- Holds an 18 kg battery down in a robot that pitches and bumps. Two share the work.
- Datum: centre of the pack's top face; x along the pack.
- Pack: 300 mm long, 230 mm wide, rigid case with its top edges rounded to 4 mm, on two firm foam pads that push it up, one of 50 × 220 mm below each strap.
- Pillars: tops level with the pack's top, M5 threads at x ±100, y ±122, 10 mm across flats.
- Terminals with their covers, and the handle, lie within x ±66.
- Everything goes in and out through an opening of 324 × 264 mm above the pack.
- Load: pack thrown up at 2 g, about 180 N on each strap.
- Dry, inside a closed box; undone at each battery change.
- 20 a year.

A flat bar from pillar to pillar does the job, because the pack's top and the pillars are level. Screwed down, it draws the pack on to its foam pads, which take up the height tolerance.

The rigid pack bears on the strap near its own edges, about 11 mm from the screws. The bending is then only 90 × 11 = 1 Nm, and a section of 30 × 3 mm sees 22 MPa. The push of the squeezed pads comes on top of that, and firm foam can push harder than the throw. At 50 kPa a pad gives 550 N, so the strap carries 730 N and sees 89 MPa, and 5052-H32 yields at about 160 MPa. So 5052 sheet 3 mm thick is enough, provided the foam is chosen to push with no more than 50 kPa under the tallest pack. Near 100 kPa the strap would yield.

The strap is 260 mm long, which covers the pillars and still passes the 264 mm opening. At 30 mm wide it keeps 19 mm away from the terminals' covers. Its corners are rounded to 5 mm for the hands that change the battery.

Two 5.5 mm holes, 244 mm apart, take the screws. It is laser-cut, with no bends.

The part in FreeCAD (millimetres):

```python
"""Battery strap. Lies across the top of the pack and draws it down on its pads.
Drawn about its own middle, with z = 0 on its underside; the two sit at x = -100 and x = 100 from the pack's centre."""

import FreeCAD as App
import Part
from FreeCAD import Vector

CLEAR = {3: 3.4, 4: 4.5, 5: 5.5, 6: 6.6, 8: 9.0, 10: 11.0, 12: 13.0, 16: 17.0}
PAN_T = 3
BATTERY_STRAP = (30, 260)
PILLAR_Y = 122


def holes(shape, d, points):
    """Through holes along z."""
    for x, y in points:
        shape = shape.cut(Part.makeCylinder(d / 2, PAN_T + 2, Vector(x, y, -1)))
    return shape


width, length = BATTERY_STRAP
strap = Part.makeBox(width, length, PAN_T, Vector(-width / 2, -length / 2, 0))
corners = [
    e for e in strap.Edges
    if e.BoundBox.ZLength > PAN_T / 2
]
strap = strap.makeFillet(5, corners)
strap = holes(strap, CLEAR[5], [(0, s * PILLAR_Y) for s in (-1, 1)])

result = strap
Part.show(result)
```
